A floor-standing frame carries the pumping arm of a vacuum deposition system. This part is the frame's upper lengthwise member, one on each side; one design should serve both sides.

Lengths count from the middle of the first leg.

- It lies on three legs, 50 mm square, at 0, 580 and 1,110 mm.
- Cross members 50 mm square meet its inner face at 0, 190, 580 and 1,110 mm, level with it above and below.
- In the worst case the arm and its ion pump, 330 kg, stand wholly on the cross member at 190 mm. That puts 1.6 kN on each rail.
- An upright M12 stud at 955 mm carries the cryopump's support, up to 300 N.
- On the right-hand rail, two electrical boxes hang on the outer face from M4 screws at 120, 220, 278 and 302 mm, 38 mm below the top.
- Indoor use. Ten rails a year.

The rail has to bridge three legs, take cross members on its side and carry 1.6 kN between two legs. Square S235 tube, 50 × 50 × 3 mm, matches the legs' width and gives flat faces to weld to. It is sawn to 1,160 mm, so its ends finish flush with the outer legs.

The bending moment is 1.6 kN × 190 × 390 / 580 = 204 N m. Over a section modulus of about 7,800 mm³ that is 26 MPa, far below the steel's 235 MPa.

A 14 mm hole runs down through both walls for the M12 stud. The four box holes are 6 mm, through one wall only, for blind rivet nuts: a 3 mm wall would give an M4 thread only about four turns, and nobody can reach a nut inside the tube. Both rails get these holes, so there is one part to stock; on the left they stay empty. Laid the same way as the right one, the left rail would have them on its inner face, where the hole at 220 mm starts only 2 mm from the cross member at 190 mm, in the way of its weld. So the left rail is rolled half a turn about its length before it is welded: the holes then face outward, and the stud's hole stays in its place. The model's notes say how each rail lies.

The holes are drilled in a jig before welding, and the rail is powder coated with the frame.

The model, in CadQuery:

```python
"""Top rail.

It lies along z from its sawn end, 25 before the middle of the first leg; +y is down, and +x is the right-hand rail's outer face.
The left-hand rail is rolled half a turn about z before it is welded: +y is then up, and +x is its outer face too.
The constants in Y count from a point 570 before the middle of that leg, those in Z from the floor.
"""

import cadquery as cq

CLEAR = {2: 2.4, 2.5: 2.9, 3: 3.4, 4: 4.4, 5: 5.5, 6: 6.7, 8: 8.4, 10: 11, 12: 14, 20: 22}
DRUM_Y = 1525
TUBE = 50
TUBE_WALL = 3
TOP_Z = 680
LEG_YS = (570, 1150, 1680)

TOP_RAIL_Y = LEG_YS[0] - TUBE / 2
FRAME_END_Y = LEG_YS[2] + TUBE / 2
OUTLET_YS = (690, 790)
SWITCH_YS = (848, 872)
OUTLET_Z = TOP_Z - 38
RIVET_HOLE = 6


def pad(w, h, r, length):
    return cq.Workplane("XY").rect(w, h).extrude(length).edges("|Z").fillet(r)


def box_tube(length):
    bore = pad(TUBE - 2 * TUBE_WALL, TUBE - 2 * TUBE_WALL, TUBE_WALL, length)
    return pad(TUBE, TUBE, 2 * TUBE_WALL, length).cut(bore)


drum_hole = (
    cq.Workplane("XZ")
    .center(0, DRUM_Y - TOP_RAIL_Y)
    .circle(CLEAR[12] / 2)
    .extrude(TUBE, both=True)
)
rivet_holes = (
    cq.Workplane("YZ")
    .pushPoints([(TOP_Z - TUBE / 2 - OUTLET_Z, y - TOP_RAIL_Y) for y in (*OUTLET_YS, *SWITCH_YS)])
    .circle(RIVET_HOLE / 2)
    .extrude(TUBE)
)

rail = box_tube(FRAME_END_Y - TOP_RAIL_Y).cut(drum_hole).cut(rivet_holes)

result = rail
```
